Each of the four wheels on a pool robot turns on a fixed post moulded into the chassis. Please design the wearing sleeve between them: 240,000 a year, to be replaced by a dealer.

Measure along the axle, outward, from the wheel hub's inner end.
- Post: 28.3 mm across at its shoulder (-3), tapering to 27.95 mm at its end (12). It is a tube with a 23.4 mm bore, and a slot crosses it from the end, where it is 4.1 mm wide, to the shoulder, where it is 3.8 mm. The shoulder is formed by the ends of four ribs, 2 mm wide and 38 mm across.
- Wheel hub: acetal, 0 to 27 mm, bore 34.7 mm tapering to 34.1 mm at the outer end, end faces 40 mm across.
- A retaining disc, 40 mm across, sits at 27.3 mm.

The worst radial load is 250 N, centred near 18 mm, so beyond the post's end. Speed is up to 47 rpm, in chlorinated water with sand and no grease. The sleeve itself must not turn.

This is the part meant to wear, in place of the wheel and the chassis. HDPE runs well against acetal in water, does not swell and lets sand bed in. It is injection moulded, parted at the flange.

Outside it tapers from 34.3 to 33.7 mm, parallel to the hub, which leaves 0.4 mm of play along the whole length. Inside it follows the post with about 0.15 mm. Mean pressure is 250 / (34 x 27) = 0.27 MPa. The load sits 4.5 mm outward of the hub's middle, which raises this at the outer end to about 0.27 x (1 + 6 x 4.5 / 27) = 0.54 MPa, still low for HDPE.

A flange of 40 mm, 2.7 mm thick, sits on the shoulder and takes the wheel's side thrust, 0.3 mm from the hub. The sleeve runs on to 27.3 mm, where the disc holds it.

Two lugs run the full length inside, 3.8 mm wide at the outer end and 3.2 mm at the flange, so that the core draws. They enter the post's slot with about 0.6 mm of play, so the sleeve can rock a little but cannot turn. Beyond the post's end they also stiffen the 3 mm wall, which overhangs there; how far it gives under load needs a test.

CAD program (build123d, mm):

```python
"""Wheel bushing."""

import math
from build123d import *

def rect(u0, u1, v0, v1, r=0):
    return [(u0, v0, r), (u1, v0, r), (u1, v1, r), (u0, v1, r)]


WALL = 3
DRAFT = 0.6
BUSH_D = 34
POST_D = 28
HUB_W = 27
KEY_W = 4


def flat(z):
    return Plane.XY.offset(z)


def outline(corners, inset=0):
    """Closed wire through corners (u, v) or (u, v, radius), moved inward by inset."""
    points = [Vector(*c[:2]) for c in corners]
    turn = math.copysign(1, sum(a.cross(b).Z for a, b in zip(points, points[1:] + points[:1])))
    runs = []
    for k, here in enumerate(points):
        a, b = (here - points[k - 1]).normalized(), (points[(k + 1) % len(points)] - here).normalized()
        tip = here + Vector(-(a + b).Y, (a + b).X) * (turn * inset / (1 + a.dot(b)))
        radius = corners[k][2] if len(corners[k]) > 2 else 0
        radius = radius and max(radius - inset * math.copysign(1, a.cross(b).Z * turn), 0.3)
        half = math.acos(max(-1, min(1, a.dot(b)))) / 2
        reach = radius * math.tan(half)
        runs.append([tip - a * reach, tip + (b - a).normalized() * radius * (1 / math.cos(half) - 1), tip + b * reach] if radius else [tip])
    edges = []
    for run, after in zip(runs, runs[1:] + runs[:1]):
        edges += [Edge.make_three_point_arc(*run)] if len(run) > 1 else []
        edges.append(Edge.make_line(run[-1], after[0]))
    return Wire(edges)


def prism(plane, corners, height, draft=DRAFT, inset=0):
    """The outline raised from its plane (down, if height is negative), narrowing by draft."""
    foot = plane * outline(corners, inset)
    if not draft:
        return Solid.extrude(Face(foot), plane.z_dir * height)
    return Solid.make_loft([foot, plane.offset(height) * outline(corners, inset + abs(height) * math.tan(math.radians(draft)))], ruled=True)


r, bore, end = BUSH_D / 2, POST_D / 2, HUB_W + 0.3
with BuildPart() as bushing:
    with BuildSketch(Plane.XZ):
        Polygon((bore + 0.7, -WALL), (r + 3, -WALL), (r + 3, -0.3), (r + 0.15, -0.3), (r - 0.15, end - 0.5), (r - 0.65, end), (bore - 0.1, end), (bore + 0.2, 0.5 - WALL), align=None)
    revolve(axis=Axis.Z)
    with PolarLocations(0, 2):  # lugs that key into the post
        add(prism(flat(end), rect(bore - 2.5, bore + 1, 0.1 - KEY_W / 2, KEY_W / 2 - 0.1), -end - WALL))

result = bushing.part
```
